A transport robot needs a column for its touchscreen and, above that, its navigation camera. Take the centre of the top face of the column's flat steel foot plate as datum. The screen's back plate is centred 760 mm up and 37 mm behind. It faces the rear and is tilted upward by 19° so that a standing user can read it. It is held by four M5 screws on 56 × 60 mm, centred 16 mm above the screen's middle, with a 25 mm grommet for leads between them. The screws enter a tapped nut plate, 72 × 76 × 5 mm, that is welded inside the column against its rear wall.

The camera's axis stands 21 mm ahead of the datum. Its cap has a plug 24 mm deep that enters the column's end, 827 mm up, and is held by two M4 screws from the front, 56 mm apart and 13 mm below the end.

Leads with USB plugs run down inside, hidden. People lean on the screen with up to 300 N, and the camera must not sway. 200 a year.

The camera asks for stiffness and the leads for a hollow section, so I use rectangular steel tube, 100 × 50 × 2.5 mm. A push of 300 N at 760 mm makes 228 N m at the foot. With a section modulus of 12,800 mm³ that is 18 MPa, and the screen moves about 0.7 mm. The 95 × 45 mm inside passes the plugs easily, and the 100 mm face gives the screen a wide seat.

The tube's own shape sets the screen's angle, which saves a bracket. The last 108 mm lean forward by 19°, so the rear face is the screen's seat. Left upright below that, the column would carry screen and camera some 30 mm too far forward. It therefore leans back 5° first, through a wide 3,000 mm curve, and turns forward on a 200 mm radius.

The holes are drilled in a jig after rolling and bending, which would shift them.

The model, in build123d:

```python
"""Mast."""

from math import cos, radians, sin
from build123d import *

MAST_W = 100
MAST_D = 50
MAST_WALL = 2.5
MAST_CORNER = 5
MAST_BACK, SCREEN_TILT = 5, 19
MAST_RUNS, MAST_RADII = (140, 242, 108), (3000, 200)
SCREEN_DROP = 80  # from the mast's end down to the middle of the screen
BACK_SCREWS = 56
BACK_SCREW_V = (-14, 46)
BACK_HOLE_V = 16
BACK_HOLE_D = 25
PLUG_SCREW = 13
CLEAR = {3: 3.4, 4: 4.5, 5: 5.5, 6: 6.6, 8: 9}
SUB = Mode.SUBTRACT


def grid(du, dv, at=(0, 0)):
    return [(at[0] + a * du / 2, at[1] + b * dv / 2) for a in ((-1, 1) if du else (0,)) for b in ((-1, 1) if dv else (0,))]


def rounds(d, w0, w1, at=((0, 0),), plane=Plane.XY, mode=Mode.ADD):
    with BuildSketch(plane.offset(w0)) as sketch:
        with Locations(*at):
            Circle(d / 2)
    extrude(sketch.sketch, w1 - w0, dir=plane.z_dir, mode=mode)


def holes(d, w0, w1, at=((0, 0),), plane=Plane.XY):
    rounds(d, w0, w1, at, plane, SUB)


def mast_path():
    """The mast's centre line from its foot, as (y, z): the start and end of each straight."""
    at, lean, points = Vector(0, 0), 0, []
    for run, radius, to in zip(MAST_RUNS, (*MAST_RADII, 0), (-MAST_BACK, SCREEN_TILT, SCREEN_TILT)):
        a, b = radians(lean), radians(to)
        points += [at, at + Vector(sin(a), cos(a)) * run]
        at = points[-1] + Vector(cos(a) - cos(b), sin(b) - sin(a)) * radius * (1 if to > lean else -1)
        lean = to
    return [(p.X, p.Y) for p in points]


MAST_END = Pos(0, *mast_path()[-1]) * Rot(-SCREEN_TILT, 0, 0)
MAST_BACK_FACE = MAST_END * Pos(0, -MAST_D / 2, -SCREEN_DROP) * Rot(90, 0, 0)
MAST_FRONT_FACE = MAST_END * Pos(0, MAST_D / 2, -PLUG_SCREW) * Rot(-90, 0, 0)
MAST_THREADS = [p for v in BACK_SCREW_V for p in grid(BACK_SCREWS, 0, (0, v))]
PLUG_SCREWS = grid(BACK_SCREWS, 0)

points = [Vector(0, y, z) for y, z in mast_path()]
with BuildLine() as path:
    for i in range(0, len(points), 2):
        Line(points[i], points[i + 1])
        if i + 2 < len(points):
            TangentArc(points[i + 1], points[i + 2], tangent=points[i + 1] - points[i])
with BuildPart() as part:
    for inset, mode in ((0, Mode.ADD), (MAST_WALL, SUB)):
        with BuildSketch():
            RectangleRounded(MAST_W - 2 * inset, MAST_D - 2 * inset, MAST_CORNER - inset)
        sweep(path=path.wire(), mode=mode)
    holes(CLEAR[5], -MAST_WALL, 0, MAST_THREADS, Plane(MAST_BACK_FACE))
    holes(BACK_HOLE_D, -MAST_WALL, 0, [(0, BACK_HOLE_V)], Plane(MAST_BACK_FACE))
    holes(CLEAR[4], -MAST_WALL, 0, PLUG_SCREWS, Plane(MAST_FRONT_FACE))

result = part.part
```
